- Large gear on the vertical axis of a robot's base. A motor beside the axis drives it, and it turns the input of a hollow reducer.
- Heights are from the floor.
- Reducer input: a flat face at 316, with a 120 mm centring spigot up to 322 and eight M6 threads on a 136 mm circle, the first at 22.5°.
- Pinion: module 3, 24 teeth, 150 mm off the axis, with teeth from 314 to 342. The pair must reduce by about 3.2:1.
- A sleeve of 100 mm, full of cables, passes through the middle. A 100 x 120 x 12 shaft seal must sit in the gear and run on it.
- Room: a ceiling at 346 and a wall at 126 mm radius.
- Torque is 76 N m steady and 238 N m peak, reversing, at 1,200 rpm, in grease.
- 300 needed each year.

The centre distance fixes the tooth count: 2 x 150 / 3 − 24 = 76 teeth, a ratio of 3.17. The tips reach 117 mm radius and clear the wall by 9.

Peak torque puts 238 / 0.114 = 2.1 kN on the teeth. They are 24 mm wide, from 316 to 340, and the pinion overlaps them by 2 mm at each side, so small height errors cost no contact. The load reverses all day, so I take 16MnCr5, hobbed, case-hardened and ground.

One straight 120 mm bore does two jobs. Its lower 6 mm sit on the reducer's spigot, and the seal is pressed in above. That saves a second diameter and keeps seal and teeth on the same centre.

Eight M6 screws drive the gear by friction: about 15 kN each at 68 mm radius holds nearly 1 kN m, four times the peak. Their heads are sunk 7 mm, below the top face and clear of the ceiling.

The model, in FreeCAD:

```python
"""Centre gear."""

import math
import FreeCAD as App
import Part
from FreeCAD import Vector

BACKLASH = 0.12  # off each tooth
CLEAR = {6: 6.6}
COUNTERBORE = {6: 11}
ORIGIN, UP = Vector(0, 0, 0), Vector(0, 0, 1)


def polar(radius, angle, level=0):
    return Vector(radius * math.cos(math.radians(angle)), radius * math.sin(math.radians(angle)), level)


def ring_of(radius, count, first=0, level=0):
    return [polar(radius, first + 360 * k / count, level) for k in range(count)]


def flank(module, count, pressure=20, backlash=BACKLASH):
    """(radius, half the tooth's angle) up one flank of an involute tooth."""
    pitch = module * count / 2
    base, root, tip = pitch * math.cos(math.radians(pressure)), pitch - 1.25 * module, pitch + 1.05 * module

    def involute(r):
        angle = math.acos(min(base / r, 1))
        return math.tan(angle) - angle

    half = (math.pi * module / 2 - backlash) / (2 * pitch) + involute(pitch)
    radii = [root + (tip - root) * share for share in (0, 0.1, 0.3, 0.6, 1)]
    return [(r, half - involute(r)) for r in radii]


def spline(points):
    curve = Part.BSplineCurve()
    curve.interpolate(points)
    return curve.toShape()


def tooth_gaps(module, count, start, end):
    """The gaps that the hob cuts; the first tooth points along +x."""
    side = flank(module, count)
    near = [polar(r, math.degrees(half), start) for r, half in side]
    far = [polar(r, 360 / count - math.degrees(half), start) for r, half in side]
    bottom = polar(side[0][0], 180 / count, start)
    outside = polar(side[-1][0] + module, 180 / count, start)
    wire = Part.Wire([
        Part.Arc(near[0], bottom, far[0]).toShape(),
        spline(far),
        Part.LineSegment(far[-1], outside).toShape(),
        Part.LineSegment(outside, near[-1]).toShape(),
        spline(near),
    ])
    gap = Part.Face(wire).extrude(Vector(0, 0, end - start))
    return [gap.rotated(ORIGIN, UP, 360 * k / count) for k in range(count)]


MODULE, COUNT, START, END = 3, 76, 316, 340
TIP_RADIUS = MODULE * (COUNT / 2 + 1)
CENTRE_SCREWS, CENTRE_BORE = ring_of(68, 8, 22.5, END), 120
CHAMFER = 1  # round both ends of the bore
SUNK = 7

bore = CENTRE_BORE / 2
CENTRE_GEAR = [
    (bore + CHAMFER, START),
    (TIP_RADIUS, START),
    (TIP_RADIUS, END),
    (bore + CHAMFER, END),
    (bore, END - CHAMFER),
    (bore, START + CHAMFER),
]
profile = [Vector(r, 0, z) for r, z in CENTRE_GEAR]
gear = Part.Face(Part.makePolygon(profile + profile[:1])).revolve(ORIGIN, UP, 360)

# Turn the blank's seam into a gap, so that it does not split a tooth's tip
gear = gear.rotated(ORIGIN, UP, 180 / COUNT)
gear = gear.cut(tooth_gaps(MODULE, COUNT, START, END))

holes = []
for at in CENTRE_SCREWS:
    through = Part.makeCylinder(CLEAR[6] / 2, END - START + 2, at + Vector(0, 0, 1), -UP)
    seat = Part.makeCylinder(COUNTERBORE[6] / 2, SUNK + 1, at + Vector(0, 0, 1), -UP)
    holes.append(through.fuse(seat))
gear = gear.cut(holes)

result = gear
Part.show(result)
```
